A brass C-shaped rotor turns at 1.6 rpm round a tube, and this piece keeps it centred. Positions are from the tube axis and, along it, from the electrode plane (x).

- The rotor has a groove from radius 70 to 79 with its floor at x = 3 and its face at x = 6. Its 75° opening passes once a turn; the groove's mouths flare, by 0.4 mm on the outside and 0.7 mm on the inside at the rotor's tips, and their floor ramps down, to 0.6 mm deeper there.
- The piece sits in a cover at x = 8.4, within radius 83, and must leave a 103.6 mm throat open at the top.
- Eight sprung 4 mm balls at radius 74.5, ±16, 48, 80 and 112° from straight down, run on the groove's floor with 7 N each. They must stay in while the opening passes.
- Side load is up to 310 N in a jam. The rotor may warm by 60 K, runs dry and is live, with pulses of up to 10 kV that strike the arc. A metal plate at the tube's potential lies behind the cover, at x = 14.
- 150 a year.

Running dry against brass with little play decides the material. Acetal grows about 90 millionths per kelvin more than brass: at 79 mm radius and 60 K that is 0.43 mm, and the rib would bind. A PTFE-filled phenolic laminate grows nearly as brass does, so 0.06 mm of play a side is enough. It also insulates.

The piece is a 2 mm flange with a rib 8.88 mm wide that stands 2.6 mm into the groove. Past 124° from the bottom the rib narrows, to 4.6 mm at 134°, so that the rotor's tip finds its way back on after the throat.

Each ball sits in a 4.2 mm pocket that ends in a lip 0.5 mm thick with a 3.7 mm hole. The ball reaches through but can't fall out. In the opening it drops 0.34 mm past the groove's floor, and the ramp at the rotor's tip lifts it back. The pockets are milled from the flat back, then rib and outline from the other side. Five M2.5 screws are countersunk into the rib's face, clear of the groove's floor. They must be of PEEK: their heads lie 0.4 mm from the live rotor, and steel ones would lead its pulses through the cover to the plate behind.

CAD program (CadQuery, mm):

```python
"""Guide race."""

from math import cos, radians, sin
import cadquery as cq

CLEARANCE = {2.5: 2.9, 3: 3.4, 4: 4.5, 5: 5.5, 6: 6.6, 8: 9}


def polar(radius, angle):
    """(y, z) at an angle from straight down, positive toward +y."""
    return radius * sin(radians(angle)), -radius * cos(radians(angle))


def mirrored(points):
    return [(side * y, *rest) for y, *rest in points for side in (1, -1)]


NOSE_R = 108
MODULE = 1
ROTOR_TEETH = 172
ROTOR_ROOT_R = MODULE * (ROTOR_TEETH / 2 - 1.25)
OPENING_ANGLE = 18 * 360 / ROTOR_TEETH  # the rotor ends in a tooth gap
THROAT_HALF = ROTOR_ROOT_R * sin(radians(OPENING_ANGLE))
TRACK_R = 74.5
TRACK_W = 9
TRACK_X = 3
RIB_PLAY, RIB_NOSE_W, RIB_NOSE_ANGLES = 0.06, 4.6, (124, 134)
RACE_R0, RACE_R1, RACE_X, RACE_T, RACE_FLOAT, RACE_END_Z = 65, 83, 8.4, 2, 0.4, 57
BALL_D = 4
BALLS = mirrored([polar(TRACK_R, angle) for angle in (16, 48, 80, 112)])
RACE_SCREWS = [polar(TRACK_R, angle) for angle in (-121, -64, 0, 64, 121)]

rib_x, rib_w = TRACK_X + RACE_FLOAT, TRACK_W - 2 * RIB_PLAY
outer_face = cq.Workplane("YZ", origin=(RACE_X, 0, 0))
rib_face = cq.Workplane(cq.Plane(origin=(rib_x, 0, 0), xDir=(0, -1, 0), normal=(-1, 0, 0)))

# the ring, opened for the tube, with blunt tips
plate = (
    outer_face.circle(RACE_R1)
    .circle(RACE_R0)
    .extrude(-RACE_T)
    .moveTo(0, NOSE_R)
    .rect(2 * THROAT_HALF, 2 * NOSE_R)
    .cutBlind(-RACE_T)
    .moveTo(0, RACE_END_Z + NOSE_R)
    .rect(2 * NOSE_R, 2 * NOSE_R)
    .cutBlind(-RACE_T)
)

# the rib; its noses lead the rotor's tip back on after the throat
rib_r0, rib_r1 = TRACK_R - rib_w / 2, TRACK_R + rib_w / 2
nose_r0, nose_r1 = TRACK_R - RIB_NOSE_W / 2, TRACK_R + RIB_NOSE_W / 2
start, end = RIB_NOSE_ANGLES
rib = (
    outer_face.moveTo(*polar(rib_r0, -start))
    .threePointArc(polar(rib_r0, 0), polar(rib_r0, start))
    .lineTo(*polar(nose_r0, end))
    .lineTo(*polar(nose_r1, end))
    .lineTo(*polar(rib_r1, start))
    .threePointArc(polar(rib_r1, 0), polar(rib_r1, -start))
    .lineTo(*polar(nose_r1, -end))
    .lineTo(*polar(nose_r0, -end))
    .close()
    .extrude(rib_x - RACE_X)
)
nose_middle_z = polar(TRACK_R, (start + end) / 2)[1]
rib = rib.edges("|X").filter(lambda e: e.Center().z > nose_middle_z).fillet(2)

race = plate.union(rib)

# a lip keeps each ball in while the rotor's opening passes
race = (
    race.copyWorkplane(outer_face)
    .pushPoints(BALLS)
    .cboreHole(BALL_D - 0.3, BALL_D + 0.2, RACE_X - rib_x - 0.5)
)

# for ISO 10642 heads
race = (
    race.copyWorkplane(rib_face)
    .pushPoints(RACE_SCREWS)
    .cskHole(CLEARANCE[2.5], 2 * 1.12 * 2.5, 90)
)

result = race
```
